Between a gearbox and a wheel axle sits a coupling of three pieces. This is the middle one. It passes the torque while the two shafts run slightly out of line.

- Both neighbours are steel, 38 mm in diameter, with faces 5.4 mm apart.
- Each face has a slot across its middle, 10 mm wide and 5 mm deep. The two slots stand at 90° to each other.
- The gearbox's 14 mm shaft runs through its slot and ends 3 mm beyond that face.
- Offset between the shafts: up to 0.2 mm.
- Torque: 25 N m rated, 44 N m peak, both ways, at 60 rpm.
- Indoors, greased at assembly, not reached again in normal service.
- Two per robot, 24 a year.

The piece slides a little in both slots on every turn, against steel and with little grease, so I make it of phosphor bronze. It is turned and parted off as a disc; then a tongue is milled on each face, the second across the first.

The disc is 38 mm across, like its neighbours, and 5 mm thick, which leaves 0.2 mm of float on each side. The tongues are 5 mm high and 9.96 mm wide: 0.04 mm of play lets them slide without much backlash.

The gearbox's shaft stands in the way of a full tongue, so a 15 mm bore goes right through. Its 0.5 mm of room round the shaft covers the 0.2 mm offset.

What remains of each tongue bears on two flanks, 12.7 × 4.8 mm, with a mean lever of 12 mm. At 44 N m each takes about 1,830 N, or 30 MPa.

The model, in FreeCAD:

```python
"""Coupling slider. Its two tongues cross; the middle of its disc lies on z = 0."""

import FreeCAD as App
import Part
from FreeCAD import Vector

COUPLING_D = 38
JAW_W = 10
JAW_DEEP = 5
JAW_PLAY = 0.04
SLIDER_T = 5
SLIDER_BORE = 15

length = COUPLING_D + 2
tongue_w = JAW_W - JAW_PLAY
tongue_h = SLIDER_T / 2 + JAW_DEEP

slider = Part.makeBox(length, length, SLIDER_T, Vector(-length / 2, -length / 2, -SLIDER_T / 2))
lower = Part.makeBox(tongue_w, length, tongue_h, Vector(-tongue_w / 2, -length / 2, -tongue_h))
upper = Part.makeBox(length, tongue_w, tongue_h, Vector(-length / 2, -tongue_w / 2, 0))
slider = slider.multiFuse([lower, upper]).removeSplitter()

base = Vector(0, 0, -COUPLING_D / 2)
slider = slider.common(Part.makeCylinder(COUPLING_D / 2, COUPLING_D, base))
slider = slider.cut(Part.makeCylinder(SLIDER_BORE / 2, COUPLING_D, base))

result = slider.removeSplitter()
Part.show(result)
```
